This part carries twelve locking balls between a robot plate and its tool. Heights run from the plate's tool face, tool side positive.

- Plate recess: 240 mm, 25 deep.
- Through it pass twelve M16 cap screws (15°, then every 30°), two M10 cap screws (120°, 300°) and two 12 mm dowels (90°, 270°), all on a 200 mm circle. Heads stay 0.5 mm below the tool.
- Tool: rests at +0.5, outside 111 mm radius; its ring slides over 150 mm.
- O-ring inside the tool's ring: 147 x 2, centred at +2.3, to be lifted out with a pick.
- Balls: 19 mm, every 30° from 0°, centres at +14. They move from 65.3 to 71.5 mm radius and must not fall out.
- Cam inside: 129.9 mm, between −11 and +28.
- Piston rod: 59.9 mm, with 3 mm O-ring and 60 x 67 x 4 scraper. The piston stops at −25 with up to 18.3 kN.
- Load per ball: 10.2 kN away from the robot, or 11.7 kN sideways.
- 300 a year.

Ball loads have to reach the M16 screws without a joint, so collar and flange are one piece. Rolling balls and a sliding cam ask for a hard skin on a tough core: 20MnCr5, turned, bored, case-hardened and ground.

The collar is 150 outside, 130 inside and 30 high. That leaves 6.5 mm above each ball bore. As a beam over 19 mm, less the lead-in chamfer, this bridge sees about 390 MPa under 10.2 kN. Between bores at least 14.5 x 10 mm remains, or 81 MPa in shear under 11.7 kN.

Each bore is 19.1 mm and narrows at 14 degrees to about 18 mm at its mouth, which keeps the ball in.

The flange fills the recess. M16 heads sit 16 mm deep and M10 heads 10 mm, so both end 0.5 mm under the tool. Its face is relieved between 77 and 111 mm radius, so the tool bears on the rim. One dowel hole is 0.4 mm longer, so two dowels do not fight. A 13 mm web holds rod seal and scraper.

CAD program (CadQuery, mm):

```python
"""Ball holder."""

from math import cos, radians, sin, tan
import cadquery as cq


def polar(radius, angles):
    return [(radius * cos(radians(a)), radius * sin(radians(a))) for a in angles]


GLAND_W = 4
GLAND_H = 2.6
PLAY = 0.05  # a side, off the shaft of a sliding fit
GAP = 0.25  # a side, round piston and rod, which touch no metal
BOLT_R = 100
BOLT_HOLE = 17.5
BOLT_SINK = 26
BOLT_SEAT = 16
BOLTS = polar(BOLT_R, range(15, 360, 30))
DOWELS = polar(BOLT_R, (90, 270))
DOWEL_D = 12
DOWEL_SLIP = DOWEL_D + 0.03
DOWEL_SLOT = 0.4
FLANGE_D, FLANGE_T, SEAT_H = 240, 25, 0.5
RELIEF_R = (77, 111)  # the tool bears on the rim outside it
COLLAR_R, COLLAR_H, CAM_R, WEB_Z = 75, 30, 65, -12
LEAD_W, LEAD_H, WEB_R, COVE_Z, COVE_R = 2, 3.5, 0.8, 2.3, 1.5  # the cove at the collar's root holds its O-ring
ROD_R, ROD_GLAND_Z, SCRAPER_Z, SCRAPER_H = 30, -23.5, -17.5, 3.5
HOLDER_SCREWS = polar(BOLT_R, (120, 300))
HOLDER_HOLE = 11
HOLDER_SINK = 18
HOLDER_SEAT = 10
PICK_AT, PICK_D, PICK_H = polar(77.5, [285]), 4, 2  # to lift the collar's O-ring
BALL_Z = 14
BALL_ANGLES = range(0, 360, 30)
BALL_BORE, LIP_FROM, LIP_ANGLE = 19.1, 72.8, 14  # the narrowed mouth keeps the ball in
DISH_R = 50

HOLDER_OUTSIDE = [(COLLAR_R - LEAD_W, COLLAR_H), (COLLAR_R, COLLAR_H - LEAD_H), (COLLAR_R, SEAT_H),
                  (FLANGE_D / 2 - 0.1, SEAT_H), (FLANGE_D / 2 - 0.1, 1 - FLANGE_T), (FLANGE_D / 2 - 1.1, -FLANGE_T)]
ROD_GLANDS = [(ROD_R + GLAND_H - PLAY, ROD_GLAND_Z), (ROD_R + SCRAPER_H, SCRAPER_Z)]

r, end = BALL_BORE / 2, COLLAR_R + 1
ball_bore = (
    cq.Workplane("XY", origin=(0, 0, BALL_Z))
    .polyline([(DISH_R, 0), (end, 0), (end, r - (end - LIP_FROM) * tan(radians(LIP_ANGLE))), (LIP_FROM, r), (DISH_R, r)])
    .close()
    .revolve(360, (0, 0, 0), (1, 0, 0))
)

holder = (
    cq.Workplane("XZ")
    .moveTo(CAM_R + 0.5, COLLAR_H)
    .lineTo(CAM_R, COLLAR_H - 0.5)
    .lineTo(CAM_R, WEB_Z + WEB_R)
    .tangentArcPoint((CAM_R - WEB_R, WEB_Z), relative=False)
    .lineTo(ROD_R + GAP, WEB_Z)
    .lineTo(ROD_R + GAP, -FLANGE_T)
    .polyline(HOLDER_OUTSIDE[::-1], includeCurrent=True)
    .close()
    .revolve(360, (0, 0, 0), (0, 1, 0))
)
glands = (
    cq.Workplane("XZ")
    .pushPoints([(x - GLAND_W, z) for x, z in ROD_GLANDS])
    .rect(GLAND_W, GLAND_W, centered=False)
    .revolve(360, (0, 0, 0), (0, 1, 0))
)
cove = cq.Workplane("XZ").moveTo(COLLAR_R, COVE_Z).circle(COVE_R).revolve(360, (0, 0, 0), (0, 1, 0))
relief = cq.Workplane("XY").circle(RELIEF_R[1]).circle(RELIEF_R[0]).extrude(SEAT_H)
holder = holder.cut(glands).cut(cove).cut(relief)

holder = (
    holder.copyWorkplane(cq.Workplane("XY", origin=(0, 0, SEAT_H)))
    .pushPoints(BOLTS)
    .cboreHole(BOLT_HOLE, BOLT_SINK, SEAT_H + BOLT_SEAT)
    .pushPoints(HOLDER_SCREWS)
    .cboreHole(HOLDER_HOLE, HOLDER_SINK, SEAT_H + HOLDER_SEAT)
    .pushPoints(DOWELS[:1])
    .hole(DOWEL_SLIP)
    .pushPoints(DOWELS[1:])
    .slot2D(DOWEL_SLOT + DOWEL_SLIP, DOWEL_SLIP, 90)
    .cutBlind(-(SEAT_H + FLANGE_T))
    .pushPoints(PICK_AT)
    .hole(PICK_D, PICK_H)
)
for angle in BALL_ANGLES:
    holder = holder.cut(ball_bore.rotate((0, 0, 0), (0, 0, 1), angle))

result = holder
```
